Along the right side of a drive caddy runs a guide that slides in the server's bay. It is welded to a tray wall of 0.5 steel, 11.2 high, whose outer face is the datum; the bay's wall is 2.75 mm further out. Lengths run from the rear face of the front screen, heights from the tray's underside. The wall runs from 2.1 to 155, and two 3 mm holes in it, 5.5 up at 26.5 and 6.5 up at 141.5, serve to locate the guide. Countersunk 6-32 screws (82 degrees) pass 7.05 up at 19.9, 33.9, 121.5 and 135.5, and M3 screws 3.7 up at 59.4, 73.4, 136 and 150. At the front, two 2.2 screws lie 3.45 inside the datum, 7.5 and 14.8 up, and pull forward with 60 N together when the drive is unplugged. The rear end, up to 163, must find its way into the bay. Yearly need: 300,000.

The countersinks set the thickness. A seat from 5.4 down to 4.4 at 82 degrees is 0.58 deep, so I use 0.9 galvanised steel, which keeps 0.32 below it. A progressive die makes the channel, and a second die coins the seats and pierces the holes.

The web lies flat on the tray's wall. Flanges at top and bottom reach 2.55 out, 0.2 short of the bay's wall, and leave 1.65 for the screw heads between them, so the M3 screws need thin heads. They must be countersunk too: the lower flange lies 2.8 below their axes and its bend starts at 2.08, so a flat-bottomed head 5.5 across would ride up on it. A countersunk head of that width rests in the 3.4 hole, stands 1.45 out and just clears the flange, by 0.05. Two half-sheared studs, 2.8 in diameter and 0.4 high, locate the rail in the tray; they are shorter than its wall is thick, so they can't touch the drive.

A tab 15.5 high turns in behind the screen for the front screws. With 60 N acting 3.9 from the middle of the web, it bends at 234 / 2.1 = 112 MPa. Behind 138.5 the flanges stop, and the web runs on as a flat, stepped tip that leads into the bay.

The part in FreeCAD (millimetres):

```python
"""Right rail. x = 0 is the middle of the drive, so the datum, the outer face of the tray's wall, lies at x = WALL_OUT."""

import FreeCAD as App
import Part
from FreeCAD import Vector
from math import radians, tan

TRAY_T, LINER_T = 0.5, 0.2
WALL_IN = 50.95  # SFF-8301: a drive is 101.85 wide at most
WALL_OUT = WALL_IN + TRAY_T
FLOOR_END = 155
TIP_Y = 163
TIP_R = 1
DRIVE_END = 164
INTERPOSER = 14
DRIVE_LOW = TRAY_T + LINER_T
DRIVE_Z = DRIVE_LOW + 6.35  # SFF-8301: 6-32 side holes, 28.5 and 130.1 from the connector end
DRIVE_HOLES = [(DRIVE_END - shift - y, DRIVE_Z) for shift in (0, INTERPOSER) for y in (28.5, 130.1)]
ADAPTER_Z = DRIVE_LOW + 3  # SFF-8201: a 2.5-inch drive's M3 side holes, 14 and 90.6 from the connector end
*ADAPTER_HOLES, OBLONG_END = [(DRIVE_END - shift - y, ADAPTER_Z) for y in (90.6, 14) for shift in (0, INTERPOSER)]
OBLONG = (OBLONG_END, DRIVE_HOLES[0])  # the fourth M3 hole runs into a 6-32 hole
ADAPTER_D = 3.4
SEAT_ANGLE = 82
RAIL_TOP = 19.5
RIGHT_T, RIGHT_R, RIGHT_X, RIGHT_FLANGE_END, RIGHT_STEP = 0.9, 0.72, 54, 138.5, (152, 16)
TIP_Z, TIP_SLOT, TIP_SLOTS = (2.8, 10.4), (3.4, 1.1), [(159.5, 4.6), (159.5, 8.2)]
SEAT_D, SEAT_HOLE_D = 5.4, 4.4  # the right rail's countersinks
STUDS, STUD_HOLE_D, STUD_H = [(26.5, 5.5), (141.5, 6.5)], 3, 0.4
TAB_X = 43
TAB_ROOT = 2.1
RIGHT_TAB_Z = (2, 17.5)
HINGE_SCREWS = [(48, 7.5), (48, 14.8)]  # the two front screws, through the tab
SCREW_D = 2.2
PLAY = 0.2

X, Y, Z = Vector(1, 0, 0), Vector(0, 1, 0), Vector(0, 0, 1)


def block(low, high):
    """A box between two opposite corners."""
    size = [b - a for a, b in zip(low, high)]
    return Part.makeBox(*size, Vector(*low))


def rounded(shape, radius, axis, where):
    """Fillet the straight edges along an axis whose midpoints pass a test."""
    edges = [
        e
        for e in shape.Edges
        if isinstance(e.Curve, Part.Line)
        and abs(e.tangentAt(e.FirstParameter).dot(axis)) > 0.999
        and where(e.CenterOfMass)
    ]
    return shape.makeFillet(radius, edges)


def slot(start, end, width):
    """A slot through the web, between the centres (y, z) of its two ends."""
    a, b = Vector(WALL_OUT, *start), Vector(WALL_OUT, *end)
    along = (b - a).normalize() * (width / 2)
    side = X.cross(along)
    outline = [
        Part.LineSegment(a + side, b + side),
        Part.Arc(b + side, b + along, b - side),
        Part.LineSegment(b - side, a - side),
        Part.Arc(a - side, a - along, a + side),
    ]
    return Part.Face(Part.Wire([c.toShape() for c in outline])).extrude(X * RIGHT_T)


def studs(x):
    """Half-sheared studs, which locate the right rail in the tray's wall."""
    return [Part.makeCylinder((STUD_HOLE_D - PLAY) / 2, STUD_H, Vector(x, y, z), -X) for y, z in STUDS]


web_out, low = WALL_OUT + RIGHT_T, RIGHT_T / 2
end, (step_y, step_z) = RIGHT_FLANGE_END, RIGHT_STEP

channel = rounded(
    block((WALL_OUT, TAB_ROOT, 0), (RIGHT_X, end, RAIL_TOP)),
    RIGHT_R + RIGHT_T,
    Y,
    lambda p: p.x < WALL_OUT + 0.1,
)
channel = channel.cut(
    rounded(
        block((web_out, TAB_ROOT, RIGHT_T), (RIGHT_X, end, RAIL_TOP - RIGHT_T)),
        RIGHT_R,
        Y,
        lambda p: p.x < web_out + 0.1,
    )
)

# The tab takes the pull of the front screws, close to the web
tab = rounded(
    block((TAB_X, 0, RIGHT_TAB_Z[0]), (web_out, TAB_ROOT, RIGHT_TAB_Z[1])),
    RIGHT_R + RIGHT_T,
    Z,
    lambda p: p.x > web_out - 0.1 and p.y < 0.1,
)
tab = tab.cut(
    rounded(
        block((TAB_X, RIGHT_T, RIGHT_TAB_Z[0]), (WALL_OUT, TAB_ROOT, RIGHT_TAB_Z[1])),
        RIGHT_R,
        Z,
        lambda p: p.x > WALL_OUT - 0.1 and p.y < RIGHT_T + 0.1,
    )
)
tab = rounded(tab, TIP_R, Y, lambda p: p.x < TAB_X + 0.1)
screw_holes = [Part.makeCylinder(SCREW_D / 2 + PLAY, RIGHT_T, Vector(x, 0, z), Y) for x, z in HINGE_SCREWS]
tab = tab.cut(screw_holes)

# The stepped tip leads into the bay
tip_corners = [
    (end, 2.3),
    (end + 1.5, 2.3),
    (end + 3, low),
    (FLOOR_END, low),
    (TIP_Y, TIP_Z[0]),
    (TIP_Y, TIP_Z[1]),
    (step_y, TIP_Z[1]),
    RIGHT_STEP,
    (end, step_z),
]
tip_outline = Part.makePolygon([Vector(WALL_OUT, y, z) for y, z in [*tip_corners, tip_corners[0]]])
tip = Part.Face(tip_outline).extrude(X * RIGHT_T)
tip = rounded(tip, TIP_R, X, lambda p: p.y > end + 0.1)
slot_length, slot_width = TIP_SLOT
reach = (slot_length - slot_width) / 2
tip_slots = [slot((y - reach, z), (y + reach, z), slot_width) for y, z in TIP_SLOTS]
tip = tip.cut(tip_slots)

seat_depth = SEAT_D / 2 / tan(radians(SEAT_ANGLE / 2))
holes = [Part.makeCylinder(SEAT_HOLE_D / 2, RIGHT_T, Vector(web_out, y, z), -X) for y, z in DRIVE_HOLES]
seats = [Part.makeCone(SEAT_D / 2, 0, seat_depth, Vector(web_out, y, z), -X) for y, z in DRIVE_HOLES]
adapter_holes = [Part.makeCylinder(ADAPTER_D / 2, RIGHT_T, Vector(web_out, y, z), -X) for y, z in ADAPTER_HOLES]

rail = channel.fuse([tab, tip])
rail = rail.cut(holes).cut(seats).cut(adapter_holes)
rail = rail.cut(slot(*OBLONG, ADAPTER_D))
rail = rail.cut(studs(web_out)).fuse(studs(WALL_OUT))

result = rail.removeSplitter()
Part.show(result)
```
